A drone's outrunner motor needs a rotating top that joins its magnet ring, its shaft and the propeller, at up to 4,300 rpm, 4.5 N m and 120 N of lift. Taking the top of the magnet ring (88 mm outside, 85.6 mm bore) as zero, the propeller's 42 mm hub sits at 7.5 mm with four M4 screws on a 28 mm circle, the 12.04 mm shaft has an 18 mm head between 5.5 and 7.3 mm, a 15 mm shim bears from below at zero, and the windings, 79 mm across, end 2.5 mm below it. The fixed bearing hub inside them, 36 mm across, ends 1.5 mm below zero. The motor works outdoors and is cooled by air through its top; 800 are needed a year.

Everything here must run true to one axis, so the bell is turned from 6061-T6 in two set-ups; windows and threads follow on the mill. The shaft is pressed into a 12 mm bore, and its head lies in an 18.5 mm recess, 2 mm deep. Lift goes from the propeller's screws through the hub to that head, and never crosses the spokes.

The spokes carry the motor's torque: 4.5 N m at 24 mm radius is 31 N on each of six. They are 7 mm wide, and the windows between them let air through. The plate thins from 7.5 mm at the hub to 3.5 mm at the rim, which saves mass where it isn't needed. A spigot of 85.54 mm centres the magnet ring with 0.06 mm of play for the bond. The M4 threads use the hub's full 7.5 mm.

CAD program (CadQuery, mm):

```python
"""Motor bell."""

import math
import cadquery as cq

LEAD_IN = 0.6
MOTOR_D, MOTOR_H = 88, 50
BEARING_BORE = 12
BEARING_W = 8
BEARING_Z = (1, 33)
HUB_TOP = BEARING_Z[1] + BEARING_W
SHIM_T = 1.5
BELL_Z = HUB_TOP + SHIM_T
BELL_RIM, BELL_EDGE, BELL_HUB, BELL_SPIGOT, BELL_SPIGOT_H, BELL_RECESS = 3.5, 1.5, 44, 85.54, 3, 82
SPOKES, SPOKE_W, SPOKE_R, SPOKE_CORNER = 6, 7, (24, 39), 4.5
SHAFT_HEAD_H = 2
HEAD_SEAT = 18.5
PROP_PCD = 28


def polar(r, angle):
    return r * math.cos(math.radians(angle)), r * math.sin(math.radians(angle))


def bolt_circle(d, count=4, start=45):
    return [polar(d / 2, start + 360 * k / count) for k in range(count)]


def turned(profile):
    """A half section (radius, z), revolved about z."""
    return cq.Workplane("XZ").polyline(profile).close().revolve(360, (0, 0, 0), (0, 1, 0))


def bell_window(height):
    """The opening between two spokes, about the x axis."""
    inner, outer = SPOKE_R
    xi, yi = polar(inner, 180 / SPOKES - math.degrees(math.asin(SPOKE_W / 2 / inner)))
    xo, yo = polar(outer, 180 / SPOKES - math.degrees(math.asin(SPOKE_W / 2 / outer)))
    return (
        cq.Workplane("XY")
        .moveTo(xi, -yi)
        .lineTo(xo, -yo)
        .threePointArc((outer, 0), (xo, yo))
        .lineTo(xi, yi)
        .threePointArc((inner, 0), (xi, -yi))
        .close()
        .extrude(height)
        .edges("|Z")
        .fillet(SPOKE_CORNER)
    )


BELL_H = MOTOR_H - BELL_Z

# with its shaft and magnet ring it is balanced to grade G2.5, by putty inside the rim
rim, bore = MOTOR_D / 2, BEARING_BORE / 2
bell = turned([
    (bore, 0),
    (BELL_RECESS / 2, 0),
    (BELL_RECESS / 2, -BELL_SPIGOT_H),
    (BELL_SPIGOT / 2 - LEAD_IN, -BELL_SPIGOT_H),
    (BELL_SPIGOT / 2, LEAD_IN - BELL_SPIGOT_H),
    (BELL_SPIGOT / 2, 0),
    (rim, 0),
    (rim, BELL_RIM - BELL_EDGE),
    (rim - BELL_EDGE, BELL_RIM),
    (BELL_HUB / 2, BELL_H),
    (HEAD_SEAT / 2, BELL_H),
    (HEAD_SEAT / 2, BELL_H - SHAFT_HEAD_H),
    (bore + LEAD_IN, BELL_H - SHAFT_HEAD_H),
    (bore, BELL_H - SHAFT_HEAD_H - LEAD_IN),
])

window = bell_window(BELL_H)
for k in range(SPOKES):
    bell = bell.cut(window.rotate((0, 0, 0), (0, 0, 1), 360 * k / SPOKES))

bell = (
    bell.faces(">Z")
    .workplane(origin=(0, 0, 0))
    .pushPoints(bolt_circle(PROP_PCD))
    .hole(4)                # M4
)

result = bell
```
